- Where a servo's lead leaves the case, this part keeps water out, grips the lead and stops it from bending sharply.
- Datum: outer floor of the case, at the outer face of the end wall.
- Lead: three 1.3 mm wires side by side, 3.9 wide in all, joined by webs 0.6 thick, centred at height 1.85.
- Wall: 1.6 thick, with a notch 6 wide, from height 0.85 up to the open top at 3.3. Behind it the wall's inner face is flat over a width of 7.6, above a floor at 1.2, with 1 mm of free depth.
- A metal case closes the top at 3.3. A silicone seal frame, 0.8 high, crosses the outer 0.9 mm of the wall under it.
- Oil, mud and splash water; handling by owners.
- The lead is threaded through before it is soldered.
- 100,000 pieces yearly.

Oil, grip and sealing call for a soft rubber, and NBR stands oil. It is compression moulded, and the inner flange strips off the core by stretching.

The body is 0.35 mm wider and deeper than the notch. When the case closes, the rubber is pressed onto the lead, which seals and grips it at once, and the surplus bulges out along the lead at both ends of the notch. The grip is friction only, so a hard pull must still be tested.

Two shoulders hold the part in the wall: a flange 7.6 wide and 1 thick inside, and the root of the nose, 8 × 3.2, outside. The nose runs out 2.5 mm and narrows to 6 × 2.8, so the lead bends over rubber instead of the wall's edge.

The hole follows the lead's three rounds and webs, since a plain slot would leak between the wires. In the inner flange the lead lies right on the floor, so the rubber is left open below it. The top is cut down over the outer 0.9 mm, with 0.3 left over the lead, and the seal frame runs across there.

The model, in build123d:

```python
"""Grommet."""

from functools import cache
from build123d import *

CASE_W = 20.2
BOTTOM_H = 3.3
DECK_W = 18.4
FLOOR_T = 1.2
TRAY_T = 1.6
SEAL_INSET = (CASE_W - DECK_W) / 2  # the outer part of the wall's thickness, where the seal frame crosses
GROMMET_W, GROMMET_Z, GROMMET_FLANGE_W, GROMMET_FLANGE_T = 6, 0.85, 7.6, 1
GROMMET_SKIN = 0.3  # over the lead, where the base seal crosses it
GROMMET_SQUEEZE = 0.35  # it is this much wider and higher than its notch, and so grips the lead
NOSE_L, NOSE_W, NOSE_H, NOSE_R, NOSE_TIP_H, NOSE_TIP_R = 2.5, 8, 3.2, 0.6, 2.8, 1  # the grommet outside the case
LEAD_D = 1.3
LEAD_WEB = 0.6
LEAD_Z = 1.85
UP = (Align.CENTER, Align.CENTER, Align.MIN)


@cache
def make_grommet():
    # Strain relief for the flat lead, with its origin on the floor under the case's end wall
    with BuildPart() as grommet:
        with Locations((0, 0, GROMMET_Z - GROMMET_SQUEEZE)):
            Box(TRAY_T, GROMMET_W + GROMMET_SQUEEZE, BOTTOM_H - GROMMET_Z + GROMMET_SQUEEZE, align=(Align.MAX, Align.CENTER, Align.MIN))
        with Locations((-TRAY_T, 0, FLOOR_T)):
            Box(GROMMET_FLANGE_T, GROMMET_FLANGE_W, BOTTOM_H - FLOOR_T, align=(Align.MAX, Align.CENTER, Align.MIN))
            Box(GROMMET_FLANGE_T, 3 * LEAD_D, LEAD_Z - FLOOR_T, align=(Align.MAX, Align.CENTER, Align.MIN), mode=Mode.SUBTRACT)
        with BuildSketch(Plane.YZ):
            with Locations((0, LEAD_Z)):
                RectangleRounded(NOSE_W, NOSE_H, NOSE_R)
        with BuildSketch(Plane.YZ.offset(NOSE_L)):
            with Locations((0, LEAD_Z)):
                RectangleRounded(GROMMET_W, NOSE_TIP_H, NOSE_TIP_R)
        loft()
        with BuildSketch(Plane.YZ):
            with Locations((0, LEAD_Z)):
                Rectangle(2 * LEAD_D, LEAD_WEB)
                for k in (-1, 0, 1):
                    with Locations((k * LEAD_D, 0)):
                        Circle(LEAD_D / 2)
        extrude(amount=2 * NOSE_L, both=True, mode=Mode.SUBTRACT)
        with Locations((-SEAL_INSET / 2, 0, LEAD_Z + LEAD_D / 2 + GROMMET_SKIN)):
            Box(SEAL_INSET, GROMMET_FLANGE_W, BOTTOM_H, align=UP, mode=Mode.SUBTRACT)
    return grommet.part


result = make_grommet()
```
